A servo motor's rotor has twelve magnets round a steel yoke, under a thin sleeve with a 22.4 mm bore. At each end of the magnets a ring must centre this sleeve, which is bonded to it, and give metal that can be drilled away to balance the rotor. It is pressed on the shaft's 14.03 mm seat, against the yoke, and must not short the magnets' field at their ends. Up to 5 mm of shaft is free for it, and the speed is 3000 rpm. With two in a motor, we need 800 a year.

The ring touches the magnets' ends, so it must not be magnetic, and it should be dense, so that shallow drilling moves the balance. Brass C360 is both, and it turns cleanly.

The outside is turned to 22.36 mm, 0.02 mm clear of the sleeve all round. The press fit on the shaft then swells it by about 0.02 mm in diameter, which leaves about 0.01 mm all round for the sleeve's bond: the sleeve still slides on, and the bond is thin enough to centre it. The bore is reamed to 14 mm, for a press fit on the 14.03 mm seat. Outside and bore are cut in one chucking before parting off, so the sleeve runs true to the shaft.

A thickness of 3 mm gives the sleeve a seat and the balancing drill some depth, within the 5 mm allowed. The outer edges are broken by 0.3 mm to start the sleeve, and a 0.5 mm lead-in at one end of the bore starts the ring on the shaft.

The part in CadQuery (millimetres):

```python
"""End ring."""

import cadquery as cq

BOND = 0.04  # a glued piece under its seat
LEAD = 0.5  # lead-in chamfers
EDGE = 0.3  # broken edges
ROTOR_SEAT_D = 14
END_RING_T = 3
SLEEVE_D = 23
SLEEVE_T = 0.3
SLEEVE_BORE = SLEEVE_D - 2 * SLEEVE_T
END_RING_D = SLEEVE_BORE - BOND

ring = (
    cq.Workplane("XY")
    .circle(END_RING_D / 2)
    .extrude(END_RING_T)
    .edges("%CIRCLE")
    .chamfer(EDGE)
    .faces(">Z")
    .workplane()
    .hole(ROTOR_SEAT_D)
    .faces(">Z")
    .edges(cq.selectors.RadiusNthSelector(0))
    .chamfer(LEAD)
)

result = ring
```
